At the end of each drone arm sits a motor pod; this is its lower housing. Datum: where rotor axis and arm axis cross. The arm comes from −x, z up, mm.

- Arm tube: 35 across, ends at x −45. A separate upper clamp half spans x −93 to −45, leaves a 1 mm gap about z 0, and has M3 screws at x −82 and −70, y ±24. A 4 mm pin enters the tube from below at x −76.
- Motor: flange 81 across at z 10, M3 screws from below at radius 36 on the diagonals. Its 88 bell starts at z 17.
- Speed controller: 50 across, needs a cooled seat. Its harness, with a plug 16 × 8.5, leaves through the tube.
- Below: lamp with M6 stud at (−31, 0); nozzle mount, 36 across, M3 at radius 13.5 on the diagonals.

The motor draws its cooling air through this piece. Loads: 150 N up, 5 N m about the rotor axis. 12,000 a year.

This piece is bracket, heat sink and air inlet at once, so I want thin metal walls in a free shape. Die-cast A380 gives that, and 12,000 a year carry the die.

The housing is 88 mm across, like the bell, with walls that grow from 2.8 mm at the rim to 3.7 mm at half height. Its rim stops at z 15, which leaves a 2 mm seam under the bell for air. The floor is 3 mm thick and rises 2 mm in a pad 52 mm across, on which the controller is bonded. Eighteen slots, 10 × 3.4 mm, lie outside the pad, so the controller doesn't cover them. The lamp's boss is 11 mm across, which leaves a gap of 0.3 mm to the controller's edge; a boss of 12 mm would run 0.2 mm into it.

The lower clamp half is part of the casting and holds 48 mm of tube. Lift bends it most where it joins the housing, at x −45, with 150 × 45 mm = 6.8 N m; the tube takes 150 × 93 mm = 14 N m where it leaves the clamp. A boss with a reamed hole takes the pin, which sets the rotor upright and stops the pod sliding off. A 20 mm opening passes the plug. The screw and pin holes are cut in one jig.

The part in build123d (millimetres):

```python
"""Pod base."""

from collections import namedtuple
from math import cos, radians, sin, tan
from build123d import *

ARM_ANGLES = (45, 135, 225, 315)
MOTOR_R = 708
FOLD_R = 308
M3_CLEAR = 3.4
TUBE_D, TUBE_WALL = 35, 2
TUBE_BORE = TUBE_D - 2 * TUBE_WALL
ARM_TUBE_START, ARM_TUBE_L = 15, 340  # the tube's start, from the arm's fold, and its length
POD_D, POD_TOP, POD_BOTTOM, POD_WALL = 88, 15, -15, 2.8
POD_FLOOR, HEAT_PAD_D, HEAT_PAD_TOP = -12, 52, -10
CLAMP_START, CLAMP_END, CLAMP_D, CLAMP_GAP = -93, FOLD_R + ARM_TUBE_START + ARM_TUBE_L - MOTOR_R, 41, 1
CLAMP_EAR_X, CLAMP_EAR_Y, CLAMP_EAR_L = -76, 28.5, 22
CLAMP_SCREWS = [(CLAMP_EAR_X + x, y) for x in (-6, 6) for y in (24, -24)]
CLAMP_EAR = 7
MOTOR_SCREW_R = 36
MOTOR_SCREWS = [polar(MOTOR_SCREW_R, a) for a in ARM_ANGLES]
LAMP_X = -31
LAMP_STUD = 6
CABLE_WAY_D = 20  # the arm's plug passes it
POD_PIN, POD_PIN_BOSS = (4, 8), 9  # it sets the rotor's axis upright and keeps the pod on its tube
POD_PIN_Z = -TUBE_BORE / 2 - POD_PIN[1]
INLET, INLET_ANGLES = (28, 38, 3.4), [a + b for a in (-90, 0, 90) for b in range(-30, 31, 12)]  # from r, to r, width
FLANGE_Z = 10
MOUNT_SCREWS = [polar(13.5, a) for a in ARM_ANGLES]


def slope(angle):
    return tan(radians(angle))


def polar(r, angle):
    return r * cos(radians(angle)), r * sin(radians(angle))


def both_sides(half):
    """A whole outline from its right half."""
    return [*half, *[(-x, y) for x, y in reversed(half) if x]]


def outline(points, radius=0):
    if sum(a[0] * b[1] - a[1] * b[0] for a, b in zip(points, [*points[1:], points[0]])) < 0:
        points = points[::-1]
    with BuildSketch(mode=Mode.PRIVATE) as sketch:
        Polygon(*points, align=None)
        if radius:
            fillet(sketch.vertices(), radius)
    return sketch.sketch


def rectangle(x0, x1, y0, y1, radius=0):
    return outline([(x0, y0), (x1, y0), (x1, y1), (x0, y1)], radius)


def turned(profile, along=Axis.Z, mode=Mode.ADD):
    """Revolves (radius, station) points about Z or X."""
    section = Plane.XZ * outline(profile if along == Axis.Z else [(s, r) for r, s in profile])
    return revolve(section, along, mode=mode)


def pin(d, start, end, draft=0, along=Axis.Z, at=(0, 0), mode=Mode.ADD):
    """A round boss or hole, d across at its start, that widens by the draft toward its end. at: the other two coordinates, or a list of such."""
    k, length = [Axis.X, Axis.Y, Axis.Z].index(along), abs(end - start)
    planes = [Plane((*p[:k], start, *p[k:]), z_dir=along.direction * (end - start)) for p in (at if isinstance(at[0], tuple) else [at])]
    add([Solid.make_cone(d / 2, d / 2 + length * slope(draft), length, p) if draft else Solid.make_cylinder(d / 2, length, p) for p in planes], mode=mode)


def hole(d, start, end, draft=0, along=Axis.Z, at=(0, 0)):
    pin(d, start, end, draft, along, at, Mode.SUBTRACT)


def pad(sketch, start, end, draft=0, on=Plane.XY, mode=Mode.ADD):
    """A sketch drawn out from start to end along the plane's normal; it narrows by the draft."""
    return extrude(on.offset(start) * sketch, end - start, taper=draft, mode=mode)


def block(x0, x1, y0, y1, start, end, draft=0, on=Plane.XY, mode=Mode.ADD):
    """A rectangle drawn out from start to end; it narrows by the draft."""
    less = abs(end - start) * slope(draft)
    return prism([(x0, y0), (x1, y0), (x1, y1), (x0, y1)], start, end, 0, less, on, mode)


def inset(points, by):
    """An anticlockwise polygon with its sides moved inward."""
    corners = [Vector(p) for p in points]
    normals = [Vector(0, 0, 1).cross(b - a).normalized() for a, b in zip(corners, [*corners[1:], corners[0]])]
    return [c + (m + n) * (by / (1 + m.dot(n))) for c, m, n in zip(corners, [normals[-1], *normals], normals)]


def prism(points, start, end, inset_start, inset_end, on=Plane.XY, mode=Mode.ADD):
    """A flat-sided solid between two insets of one anticlockwise polygon."""
    a, b = ([on.from_local_coords(p + Vector(0, 0, z)) for p in inset(points, by)] for z, by in ((start, inset_start), (end, inset_end)))
    sides = [[a[k - 1], a[k], b[k], b[k - 1]] for k in range(len(a))]
    solid = Solid(Shell([Face(Wire.make_polygon(corners)) for corners in (a[::-1], b, *sides)]))
    if mode != Mode.PRIVATE:
        add(solid, mode=mode)
    return solid


Drilled = namedtuple("Drilled", "at along d depth tap reamed sunk", defaults=(0, False, 0))  # sunk: the diameter of a countersink


def drill(holes):
    """Holes that are drilled in a jig and end in the drill's point; a tapped one is drawn at its thread's diameter."""
    sections = [outline([(0, 0), ((h.tap or h.d) / 2, 0), ((h.tap or h.d) / 2, h.depth - (h.tap and h.tap - h.d)), *[(h.d / 2, h.depth)] * bool(h.tap), (0, h.depth + h.d / 2 * slope(31))])
                for h in holes]
    add([Plane(h.at, z_dir=h.along) * Solid.revolve(Plane.XZ * section.face(), 360, Axis.Z) for h, section in zip(holes, sections)], mode=Mode.SUBTRACT)
    for h in holes:
        if h.sunk:
            add(Solid.make_cone(h.sunk / 2, 0, h.sunk / 2, Plane(h.at, z_dir=h.along)), mode=Mode.SUBTRACT)


UP, DOWN = (0, 0, 1), (0, 0, -1)
PLUS_X = (1, 0, 0)
SPLIT = CLAMP_GAP / 2
DIE_DRAFT = 2


def clamp_ears(start, end):
    for side in (1, -1):
        pad(rectangle(CLAMP_EAR_X - CLAMP_EAR_L / 2, CLAMP_EAR_X + CLAMP_EAR_L / 2, *sorted((side * 12, side * CLAMP_EAR_Y)), 4), start, end, DIE_DRAFT)


def half_shell(side, end):
    """The upper or lower half of the tube clamp, before its bore."""
    with BuildPart(mode=Mode.PRIVATE) as shell:
        pin(CLAMP_D, CLAMP_START - 1, end, along=Axis.X)
        block(CLAMP_START, 0, -30, 30, side * SPLIT, side * 30, DIE_DRAFT, mode=Mode.INTERSECT)
    return shell.part


def pod_base_casting():
    r = POD_D / 2
    lean = POD_TOP * slope(1.5)
    with BuildPart() as trough:
        pin(TUBE_D, CLAMP_START - 1, -30, along=Axis.X)
        block(CLAMP_START - 1, -30, -CLAMP_D / 2 - 0.5, CLAMP_D / 2 + 0.5, -SPLIT, 30, -DIE_DRAFT)
        turned([(0, -20), (-CLAMP_END + 0.1, -20), (r, -SPLIT), (r - lean, POD_TOP), (0, POD_TOP)], mode=Mode.SUBTRACT)
    with BuildPart() as neck:
        prism([(-66, 20), (-66, -20), (-64, -23.6), (-47, -25.5), (-24, -36), (-24, 36), (-47, 25.5), (-64, 23.6)], -SPLIT, POD_FLOOR, 0, 0.5)
        prism([(-64, 23.6), (-64, -23.6), (-47, -25.5), (-24, -36), (-24, 36), (-47, 25.5)], -SPLIT, POD_TOP - 1, 0, 0.5)
        pad(outline([(-70, -SPLIT), (-60, -SPLIT), (-44, 8), (-30, POD_TOP), (-70, POD_TOP)]), -40, 40, on=Plane.XZ, mode=Mode.SUBTRACT)
        add(half_shell(-1, -30))
        hole(2 * r - 7.5, 0, -22, DIE_DRAFT)
        for y in (22.9, -22.9):
            hole(4.4, POD_FLOOR - 2, -3.5, -3, at=(-41.5, y))
    with BuildPart() as base:
        turned([(0, POD_BOTTOM), (r - 3, POD_BOTTOM), (r - lean, POD_FLOOR - 0.5), (r, -SPLIT), (r - lean, POD_TOP), (0, POD_TOP)])
        add(neck.part)
        block(r - 2, r, -5.5, 5.5, -SPLIT - 1.5, -SPLIT + 1.5)  # a flat for the gate
        clamp_ears(-SPLIT, -SPLIT - CLAMP_EAR)
        pin(POD_PIN_BOSS, POD_PIN_Z, -TUBE_D / 2, DIE_DRAFT, at=(CLAMP_EAR_X, 0))
        add(trough.part, mode=Mode.SUBTRACT)
        inner = r - lean - POD_WALL
        turned([(0, HEAT_PAD_TOP), (HEAT_PAD_D / 2, HEAT_PAD_TOP), (HEAT_PAD_D / 2 + 0.6, POD_FLOOR), (inner - 2, POD_FLOOR), (inner - 0.9, POD_FLOOR + 1.2), (inner, POD_TOP),
                (0, POD_TOP)], mode=Mode.SUBTRACT)
        pin(11, POD_BOTTOM + LAMP_STUD, POD_FLOOR, 10, at=(LAMP_X, 0))  # the lamp's boss, clear of the controller's edge
        boss = both_sides([(1.4, MOTOR_SCREW_R - 3.3), (3.3, MOTOR_SCREW_R - 1.4), (3.3, inner + 0.4)])
        for a in ARM_ANGLES:
            prism(boss, FLANGE_Z, POD_FLOOR, 0, (POD_FLOOR - FLANGE_Z) * slope(DIE_DRAFT), Plane.XY.rotated((0, 0, a)))
        inlet = pad(rectangle(*INLET[:2], -INLET[2] / 2, INLET[2] / 2, 1.2), POD_BOTTOM, POD_FLOOR, -3, mode=Mode.PRIVATE)
        add([Rot(0, 0, a) * inlet for a in INLET_ANGLES], mode=Mode.SUBTRACT)
    return base.part


POD_BASE_HOLES = [*[Drilled((x, y, -SPLIT), DOWN, 2.5, CLAMP_EAR + 3, tap=3) for x, y in CLAMP_SCREWS],
                  *[Drilled((x, y, FLANGE_Z), DOWN, M3_CLEAR, FLANGE_Z - POD_BOTTOM + 2) for x, y in MOTOR_SCREWS],
                  *[Drilled((x, y, POD_BOTTOM), UP, 2.5, 8, tap=3) for x, y in MOUNT_SCREWS],
                  Drilled((LAMP_X, 0, POD_BOTTOM), UP, 5, 11, tap=6),
                  Drilled((CLAMP_END, 0, 0), PLUS_X, CABLE_WAY_D, 7),
                  Drilled((CLAMP_EAR_X, 0, POD_PIN_Z), UP, POD_PIN[0] - 0.02, POD_PIN[1] + 1, reamed=True)]
blank = pod_base_casting()
holes = POD_BASE_HOLES

with BuildPart(mode=Mode.PRIVATE) as piece:
    add(blank)
    drill(holes)

result = piece.part
```
